The coolant tank of a gear shaping machine is slid in from the rear, along the floor of a tunnel through the bed. From the front, people draw it up to its place. Design what they pull on.

- Drained, and with its chip conveyor, the tank weighs about 195 kg. At a friction of 0.5 that takes 1 kN, shared by two hands 240 mm apart.
- It sits on the tank's front, a 2.5 mm steel sheet 530 mm wide, with its middle line 52 mm above the floor.
- The bed's front lies 110 mm ahead of the tank, and nothing may stick out of it.
- A strip crosses the tunnel from 60 to 100 mm ahead of the tank. Its top is 43 mm above the floor.
- Gloved hands, oil and chips.
- 30 a year.

Two hands and a wide, thin sheet suggest a wide bow. I bend it from round S235 bar of 16 mm and weld both legs to the tank.

The legs stand 470 mm apart, so each meets the sheet 30 mm from its edge, where the tank's side stiffens it. Even if the legs gave way like hinges, each hand would bend the bar with 500 N x 115 mm = 57,500 N mm. On a section modulus of 402 mm³ that is 143 MPa, against a yield of 235. A 12 mm bar would reach 339 MPa and stay bent. An 18 mm bar would weigh a quarter more, for strength that isn't needed.

The brief's place for the middle line, 52 mm above the floor, is too low: there the bar clears the strip across the tunnel by only 1 mm. Over the last 18 mm of the pull it would run over the strip, and crush any fingers that reach under it; on an uneven floor it could also catch. So the handle is to be welded on with its middle line 100 mm above the floor, and I ask the tank's designer to move its place up by these 48 mm. That leaves 49 mm between bar and strip, of which gloved fingers curled round the bar take about 30. The tank's front is plain there, and the bar is the same at either height.

The bar's middle line lies 70 mm off the tank. That leaves 62 mm for gloved fingers, which hook in from above, and the handle ends 32 mm inside the bed's front. The bends have a centre-line radius of 32 mm, twice the bar, and are made cold.

The model, in OpenSCAD:

```openscad
// Tank handle. The origin lies on the tank's front, midway between the legs
// and on the handle's middle line; z points away from the tank, and y up.
// The middle line lies 100 above the floor, so that fingers clear the strip
// across the tunnel.

$fn = 192;

TANK_HANDLE_D = 16;
TANK_HANDLE_W = 470;
TANK_HANDLE_OUT = 70;
TANK_HANDLE_R = 32;
eps = 0.01;

// Round bar, bent to a centre-line radius r.
module bent_rod(d, w, out, r) {
    // grip
    translate([0, 0, out])
        rotate([0, 90, 0])
            cylinder(d = d, h = w - 2 * r + 2 * eps, center = true);

    for (side = [0, 1])
        mirror([side, 0, 0]) {
            // leg
            translate([w / 2, 0, 0])
                cylinder(d = d, h = out - r + eps);

            // bend
            translate([w / 2 - r, 0, out - r])
                rotate([90, 0, 0])
                    rotate_extrude(angle = 90)
                        translate([r, 0])
                            circle(d = d);
        }
}

bent_rod(TANK_HANDLE_D, TANK_HANDLE_W, TANK_HANDLE_OUT, TANK_HANDLE_R);
```
